- **Datum:** tilt axis = y, with y 0 at the bracket's pan axis; z toward the camera; x toward its lower edge.
- **Job:** carries a camera and the servo that tilts both.
- **Camera:** 28 x 28 mm, 20 g, a bare board or a module 9 mm thick, changed without tools. A narrow flat lead leaves its lower edge.
- **Servo:** output on the axis, toward -y. Case: x -16.7 to 6.1, z ±6.1. Ear undersides at y -3.5, holes at x -19.2 and 8.6. Two 2 x 8 mm self-tappers come from -y through 2.5 mm ears.
- **Bracket:** outer faces at y -16.7 and 16.2, noses of 4.9 mm radius. A 4.6 mm pin on the axis runs from y 16.2 to 18.3.
- **Room:** within 35 mm of the axis.
- **Load:** 0.18 N m about the axis when the servo stalls.
- **Environment:** damp outdoor air.
- **Quantity:** 100,000 a year.

The servo's flank reaches z 6.1, so the 1.8 mm plate starts at 6.3, as near the axis as it can be. Two posts carry the ears. At stall each screw takes 0.18 / 0.0278 = 6.5 N, mostly along its post, and the posts are 3 mm thick where the screws cut their threads. A 1.6 mm lug with a 4.8 mm bore runs on the pin, 0.5 mm off the arm.

Two spring clips make the camera change tool-free. Their hooks close 0.1 mm above a 9 mm module. For a bare board, a swell in each clip stands 0.25 mm into its edge. Ribs 28.4 mm apart locate the camera lengthwise, and a small fork holds its lead.

PA6 suits the clips: entry strains them by 1.5 × 1.66 × 0.9 / 7.7² = 3.8 %, which is safer once the nylon has taken up moisture. The piece is injection moulded. Slots through the plate let steel form the hooks, and the lug and the posts' pilot holes, which lie across the pull, take one slide each.

The model, in build123d:

```python
"""Platform."""

import math
from build123d import *

DRAFT, FINE_DRAFT, SHUT_DRAFT = 1, 0.6, 3  # walls; seats and bores; faces beside which steel shuts on steel
EDGE_R, ROOT_R, LEAD_IN = 0.4, 0.5, 0.3
MARK_D, MARK_DEPTH = 3.6, 0.1  # seats of the ejector pins
PILOT_D = 1.6
SERVO_L = 22.8
SERVO_END = 6.1
SERVO_MID = SERVO_END - SERVO_L / 2
EAR_PITCH = 27.8
SPLINE_TOP = 13.8
HORN_SINK = 0.8
HORN_WEB = 0.9
HORN_FACE = SPLINE_TOP + HORN_WEB + HORN_SINK  # above the servo's ears
BOX_R = 2
HORN_ARM_Y = 16.7
PIN_ARM_Y = 16.2
RIM_H = 2.3
PIN_D = 4.6
PIN_PLAY = 0.2
LUG_PLAY = 0.5
HORN_Y = HORN_ARM_Y + RIM_H
TILT_EARS_Y = HORN_FACE - HORN_Y
PLATE_BACK, PLATE_T, PLATE_W, PLATE_R = 6.3, 1.8, 34.4, 8.5
PLATE_FACE = PLATE_BACK + PLATE_T
PLATE_TOP_X, PLATE_STEP_X, PLATE_FOOT_X, FOOT_W, CHEEK_X = -29.5, -1, 8.4, 25.2, (-20, -16)
CAMERA_W, CAMERA_H, SEAT_X, SEAT_Y = 28, 9, -12, -0.7  # seat of a 28 x 28 camera: a bare board, or a module 9 thick at its edges
CLIP_L, CLIP_H, CLIP_T, CLIP_GAP, CLIP_LEAN, FLARE_H = 15.4, 11.7, 1.1, 0.3, 0.6, 1.4
FLARE_W = {-1: 0.8, 1: 1.6}  # each clip's root blends out toward the plate's edge on its side
HOOK_PLAY, HOOK_W, HOOK_LAND, HOOK_RAMP, MOUTH_W, SLOT_W = 0.1, 0.6, 0.2, 30, 30, 3
GRIP, GRIP_R = 0.25, 25  # each clip's inner face swells in the middle, where its root gives, and presses on a bare board's edge, also once damp air has widened the nylon
RIB_PLAY, RIB_LEAD = 0.4, (0.7, 1.1)
RIB_T, RIB_H, TOP_RIB_L, LOW_RIB_L, LOW_RIB_Y = 1.4, 2.8, 14.4, 6.8, -2.8
FORK_Y, FORK_GAP, FORK_L, FORK_SLOT, FORK_T, FORK_H, FORK_HOOK = 8.6, 3.6, 2.4, 3.8, 1.3, 3.5, (0.6, 1.3)
POST_T, POST_R, POST_FOOT_X, PLATE_MARK, POST_PANEL = 2, 2.2, -26.6, (-24, 9.5), (9.6, 6)
POST_GRIP = 3  # each post is thickened from behind, where the self-tapper cuts its thread
LUG_Y, LUG_T, LUG_EYE_R, LUG_FOOT_X = PIN_ARM_Y + LUG_PLAY, 1.6, 4.2, -14.5
EAR_HOLES_X = (SERVO_MID - EAR_PITCH / 2, SERVO_MID + EAR_PITCH / 2)
ON_FLOOR = (Align.CENTER, Align.CENTER, Align.MIN)


def slope(degrees):
    return math.tan(math.radians(degrees))


def polar(radius, degrees, centre=(0, 0)):
    return (centre[0] + radius * math.cos(math.radians(degrees)), centre[1] + radius * math.sin(math.radians(degrees)))


def touch(point, centre, radius, hand):
    """Where a line from the point touches the circle; hand 1 takes the side counter-clockwise from the point."""
    dx, dy = point[0] - centre[0], point[1] - centre[1]
    return polar(radius, math.degrees(math.atan2(dy, dx) + hand * math.acos(radius / math.hypot(dx, dy))), centre)


def near(shapes, *points):
    return [shapes.sort_by_distance(p)[0] for p in points]


def core_pin(d, depth, from_far=False, draft=FINE_DRAFT):
    """Cuts a drafted hole along z from each current place. It is d across at the pin's tip; the pin enters at the place, or from the far end."""
    radii = (d / 2 + depth * slope(draft), d / 2)
    Cone(*(radii[::-1] if from_far else radii), depth, align=ON_FLOOR, mode=Mode.SUBTRACT)


CLIP_Y = CAMERA_W / 2 + CLIP_GAP  # inner face at the root; the clips lean in and press on the camera
HOOK_Y, HOOK_Z = CLIP_Y - CLIP_LEAN, PLATE_FACE + CAMERA_H + HOOK_PLAY
FORK_X, FORK_HOOK_Z = PLATE_FOOT_X - FORK_SLOT + FORK_L / 2, PLATE_FACE + FORK_H - FORK_HOOK[1]


def upright(profiles, x, length):
    """Profiles across the platform, standing on its face and drawn along x, with drafted ends."""
    lean = CLIP_H * slope(SHUT_DRAFT)
    with BuildPart(mode=Mode.PRIVATE) as wall:
        with BuildSketch(Plane.YZ.offset(x)):
            for points in profiles:
                with BuildLine():
                    Polyline(*points, close=True)
                make_face()
        extrude(amount=length / 2, dir=(1, 0, 0), both=True)
        with BuildSketch(Plane.XZ):
            with Locations((x, PLATE_FACE)):
                Polygon((-length / 2, 0), (length / 2, 0), (length / 2 - lean, CLIP_H), (lean - length / 2, CLIP_H), align=None)
        extrude(amount=PLATE_W, both=True, mode=Mode.INTERSECT)
    return wall.part


def slots():
    """The drafted windows through which the core reaches the hooks of the clips and of the fork."""
    with BuildPart(mode=Mode.PRIVATE) as windows:
        grow = 2 * PLATE_T * slope(DRAFT)
        with BuildSketch(Plane.XY.offset(PLATE_BACK)):
            with Locations((SEAT_X, SEAT_Y)):
                with GridLocations(0, 2 * CLIP_Y - SLOT_W, 1, 2):
                    Rectangle(CLIP_L + grow, SLOT_W + grow)
            with Locations((PLATE_FOOT_X - FORK_SLOT / 2, FORK_Y)):
                Rectangle(FORK_SLOT + grow, FORK_GAP + grow)
        extrude(amount=PLATE_T, taper=DRAFT)
    return windows.part


def lug():
    """The eye that runs on the pin. A slide forms its outline and bore, the core its inner face."""
    foot, neck = (LUG_FOOT_X, PLATE_BACK), (PLATE_STEP_X, PLATE_BACK)
    with BuildPart(mode=Mode.PRIVATE) as eye:
        with BuildSketch(Plane.XZ.offset(-LUG_Y)):
            with BuildLine():
                a, b = touch(foot, (0, 0), LUG_EYE_R, 1), touch(neck, (0, 0), LUG_EYE_R, -1)
                Polyline(b, neck, (PLATE_STEP_X - PLATE_T, PLATE_FACE), (LUG_FOOT_X - PLATE_T, PLATE_FACE), foot, a)
                ThreePointArc(a, (0, -LUG_EYE_R), b)
            make_face()
        extrude(amount=-LUG_T, taper=DRAFT)
        with BuildSketch(Plane.YZ):
            deep = PLATE_BACK + 2 * LUG_EYE_R
            Polygon((LUG_Y, PLATE_BACK), (LUG_Y + deep * slope(FINE_DRAFT), -2 * LUG_EYE_R), (PLATE_W, -2 * LUG_EYE_R), (PLATE_W, PLATE_BACK), align=None)
        extrude(amount=-PLATE_TOP_X, both=True, mode=Mode.INTERSECT)
        with Locations(Plane.XZ.offset(-LUG_Y - LUG_T)):
            core_pin(PIN_D + PIN_PLAY, LUG_T)
        # blend at the root, which bends when the lug is levered over the pin
        with BuildSketch(Plane.YZ.offset(LUG_FOOT_X + 2 * ROOT_R)):
            with Locations((LUG_Y, PLATE_BACK)):
                Rectangle(2 * EDGE_R, EDGE_R, align=(Align.CENTER, Align.MAX))
            with Locations((LUG_Y - EDGE_R, PLATE_BACK - EDGE_R)):
                Circle(EDGE_R, mode=Mode.SUBTRACT)
        extrude(amount=PLATE_STEP_X - LUG_FOOT_X - 3 * ROOT_R)
    return eye.part


def post_blade(x, root, thickness):
    """A drafted blade from its root on the plate round the screw at x, with its face on the servo's ear."""
    seat, back = TILT_EARS_Y, TILT_EARS_Y + thickness
    lean = (PLATE_BACK + POST_R) * slope(FINE_DRAFT)
    with BuildPart(mode=Mode.PRIVATE) as blade:
        with BuildSketch(Plane.XZ.offset(-seat)):
            with BuildLine():
                a, b = touch(root[-1], (x, 0), POST_R, 1), touch(root[0], (x, 0), POST_R, -1)
                Polyline(b, *root, a)
                ThreePointArc(a, (x, -POST_R), b)
            make_face()
        extrude(amount=2 * thickness, dir=(0, 1, 0))
        with BuildSketch(Plane.YZ):
            Polygon((seat + lean, -POST_R), (back, -POST_R), (back + lean, PLATE_BACK), (back, PLATE_FACE), (seat + lean, PLATE_FACE), (seat, PLATE_BACK), align=None)
        extrude(amount=-PLATE_TOP_X, both=True, mode=Mode.INTERSECT)
    return blade.part


def posts():
    """The gusseted post at the servo's long end, and the plain one that overhangs the plate's foot on a small web."""
    far, close = EAR_HOLES_X
    half_root = POST_R + PLATE_BACK * slope(DRAFT)
    with BuildPart(mode=Mode.PRIVATE) as pair:
        add(post_blade(far, [(far + half_root, PLATE_BACK), (POST_FOOT_X, PLATE_BACK)], POST_T))
        add(post_blade(far, [(far + half_root, PLATE_BACK), (far - half_root, PLATE_BACK)], POST_GRIP))
        add(post_blade(close, [(close + half_root, PLATE_BACK), (PLATE_FOOT_X - EDGE_R, PLATE_FACE - EDGE_R), (close - half_root, PLATE_BACK)], POST_GRIP))
        # pilot holes of the self-tappers, each with a lead-in
        with Locations(Plane.XZ.offset(-TILT_EARS_Y - POST_GRIP - LEAD_IN)):
            with Locations((far, 0), (close, 0)):
                core_pin(PILOT_D - POST_GRIP * slope(FINE_DRAFT), POST_GRIP + LEAD_IN, from_far=True)
                with Locations((0, 0, POST_GRIP - LEAD_IN)):
                    Cone(PILOT_D / 2 - LEAD_IN, PILOT_D / 2 + LEAD_IN, 2 * LEAD_IN, align=ON_FLOOR, mode=Mode.SUBTRACT)
    return pair.part


with BuildPart() as platform:
    # the plate widens to a cheek where it carries the lug
    with BuildSketch(Plane.XY.offset(PLATE_BACK)) as plate:
        side, cheek, foot = PLATE_W / 2, LUG_Y + LUG_T, FOOT_W / 2
        Polygon((PLATE_TOP_X, -side), (PLATE_STEP_X, -side), (PLATE_STEP_X, -foot), (PLATE_FOOT_X, -foot), (PLATE_FOOT_X, foot), (PLATE_STEP_X, foot),
                (PLATE_STEP_X, cheek), (CHEEK_X[1], cheek), (CHEEK_X[0], side), (PLATE_TOP_X, side), align=None)
        fillet(plate.vertices().group_by(Axis.X)[0], PLATE_R)
        fillet([*plate.vertices().group_by(Axis.X)[-1], *near(plate.vertices(), (PLATE_STEP_X, -side))], 2 * EDGE_R)
        fillet(near(plate.vertices(), (CHEEK_X[0], side), (CHEEK_X[1], cheek)), BOX_R)
    extrude(amount=PLATE_T, taper=DRAFT)
    fillet([e for e in platform.edges().group_by(Axis.Z)[-1] if e.center().X < PLATE_STEP_X - 1], EDGE_R / 2)
    add(slots(), mode=Mode.SUBTRACT)
    # two spring clips; a ramp springs each hook aside, and above it the tips open to a mouth that centres the camera
    top, out = PLATE_FACE + CLIP_H, CLIP_Y + CLIP_T
    barb = HOOK_Y - HOOK_W
    knee = (CAMERA_W / 2, HOOK_Z + HOOK_LAND + (CAMERA_W / 2 - barb) / slope(HOOK_RAMP))
    clip = [(out, PLATE_FACE + FLARE_H), (out - (CLIP_H - FLARE_H) * slope(FINE_DRAFT), top), (MOUTH_W / 2, top), knee,
            (barb + HOOK_LAND * slope(SHUT_DRAFT), HOOK_Z + HOOK_LAND), (barb, HOOK_Z), (HOOK_Y, HOOK_Z), (CLIP_Y, PLATE_FACE)]
    add(upright([[(SEAT_Y + s * y, z) for y, z in [(out + flare, PLATE_FACE), *clip]] for s, flare in FLARE_W.items()], SEAT_X, CLIP_L))
    with BuildPart():
        with Locations((SEAT_X, SEAT_Y, PLATE_FACE)):
            rise = HOOK_Z - PLATE_FACE
            with GridLocations(0, CAMERA_W + 2 * (GRIP_R - GRIP), 1, 2):
                Cone(GRIP_R, GRIP_R + rise * slope(FINE_DRAFT), rise, align=ON_FLOOR)
            Box(CLIP_L, 2 * CLIP_Y + CLIP_T / 2, rise, align=ON_FLOOR, mode=Mode.INTERSECT)
    # ribs above and below the camera, chamfered toward it
    span = CAMERA_W + RIB_PLAY + RIB_T
    with BuildSketch(Plane.XY.offset(PLATE_FACE)):
        with Locations((SEAT_X - span / 2, SEAT_Y)):
            Rectangle(RIB_T, TOP_RIB_L)
        with Locations((SEAT_X + span / 2, LOW_RIB_Y)):
            Rectangle(RIB_T, LOW_RIB_L)
    extrude(amount=RIB_H, taper=DRAFT)
    fillet(platform.edges(Select.LAST).group_by(Axis.Z)[0], LEAD_IN)
    with BuildSketch(Plane.XZ):
        with Locations((SEAT_X, PLATE_FACE + RIB_H)):
            inner = (span - RIB_T) / 2
            for s in (-1, 1):
                Polygon((s * inner, 0), (s * inner, -RIB_LEAD[1]), (s * (inner + RIB_LEAD[0]), 0), align=None)
    extrude(amount=TOP_RIB_L, both=True, mode=Mode.SUBTRACT)
    # fork that holds the camera's flat lead
    inner, top = FORK_GAP / 2, PLATE_FACE + FORK_H
    barb = inner - FORK_HOOK[0]
    prong = [(inner, PLATE_FACE), (inner + FORK_T, PLATE_FACE), (inner + FORK_T - EDGE_R, top), (inner, top),
             (barb + HOOK_LAND * slope(SHUT_DRAFT), FORK_HOOK_Z + HOOK_LAND), (barb, FORK_HOOK_Z), (inner - (FORK_HOOK_Z - PLATE_FACE) * slope(DRAFT), FORK_HOOK_Z)]
    add(upright([[(FORK_Y + s * y, z) for y, z in prong] for s in (-1, 1)], FORK_X, FORK_L))
    # posts for the servo's ears; a sunk panel lies before the far one, and an ejector's seat behind it
    add(posts())
    feet = platform.edges(Select.LAST).filter_by(Axis.X).filter_by_position(Axis.Z, PLATE_BACK - 0.01, PLATE_BACK + 0.01)
    fillet([e for e in feet if e.center().X < SEAT_X and e.center().Y > TILT_EARS_Y], LEAD_IN)
    with BuildSketch(Plane.XY.offset(PLATE_BACK)):
        with Locations((POST_FOOT_X, TILT_EARS_Y)):
            Rectangle(*POST_PANEL, align=(Align.MIN, Align.MAX))
        with Locations(PLATE_MARK):
            Circle(MARK_D / 2 + ROOT_R)
    extrude(amount=MARK_DEPTH, taper=SHUT_DRAFT, mode=Mode.SUBTRACT)
    add(lug())

result = platform.part
```
